Customers can fit an adjustable stop bolt or shock absorber to our cylinder. It strikes the end of the aluminium table, and we need a hard piece there to take the blows.

The table's end face is x 0, outward positive, with z from the machine face. A plastic cover 5 mm thick is screwed over this face and must hold the piece in place; its opening will be shaped to suit yours. The blow comes at y 0, z 40, and should land flush with the cover's outside.

Free room in the cover is y ±16 and z 35 to 45. The table is solid behind it, except for a tunnel 10.5 mm wide that reaches up to z 40.3.

When parked, the table leans on the stop with 251 N; blows repeat at every stroke. The cover must carry none of this. Quantity: 12,000 a year.

Repeated blows would dent aluminium or plastic, so the piece is steel. It is small and needs no machining if it keeps one profile along one direction. I press it from powder and sinter it.

The profile is a T, 6 mm high. The head that takes the blow is 10 mm wide and ends 5 mm from the table, flush with the cover. Behind it, a flange 20 mm wide and 2.5 thick lies against the table, and the cover's edge traps it there without a screw.

The flange is wide because of the tunnel. A 10 mm wide block would touch the table over only 27 mm² above the tunnel. The flange reaches solid metal on both sides and bears on about 82 mm², so 251 N gives 3 MPa. The profile's corners are rounded by 0.25 mm for the die.

The model, in build123d:

```python
"""Stopper. x and y are the brief's; z 0 is the piece's underside, which sits 37 mm above the machine face."""

from build123d import *

COVER_T = 5
STOPPER_W = 10
STOPPER_H = 6
FLANGE_W = 20
FLANGE_T = 2.5
STOPPER_PLAY = 0.25
Z = Vector(0, 0, 1)


def outline(points, plane=Plane.XY, radius=0):
    """A closed outline on a plane, with its corners rounded if a radius is given."""
    with BuildSketch(plane) as sketch:
        with BuildLine():
            Polyline(points, close=True)
        make_face()
        if radius:
            fillet(sketch.vertices(), radius)
    return sketch.sketch


def stopper_outline():
    half = [(0, FLANGE_W / 2), (FLANGE_T, FLANGE_W / 2), (FLANGE_T, STOPPER_W / 2), (COVER_T, STOPPER_W / 2)]
    return outline(half + [(x, -y) for x, y in reversed(half)], radius=STOPPER_PLAY)


def make_stopper():
    """Reaches through the end cover: the bolt or absorber of a stroke-adjusting unit strikes its face, and its flange bears on the table."""
    with BuildPart() as part:
        extrude(stopper_outline(), STOPPER_H, dir=Z)
    return part.part


result = make_stopper(*())
```
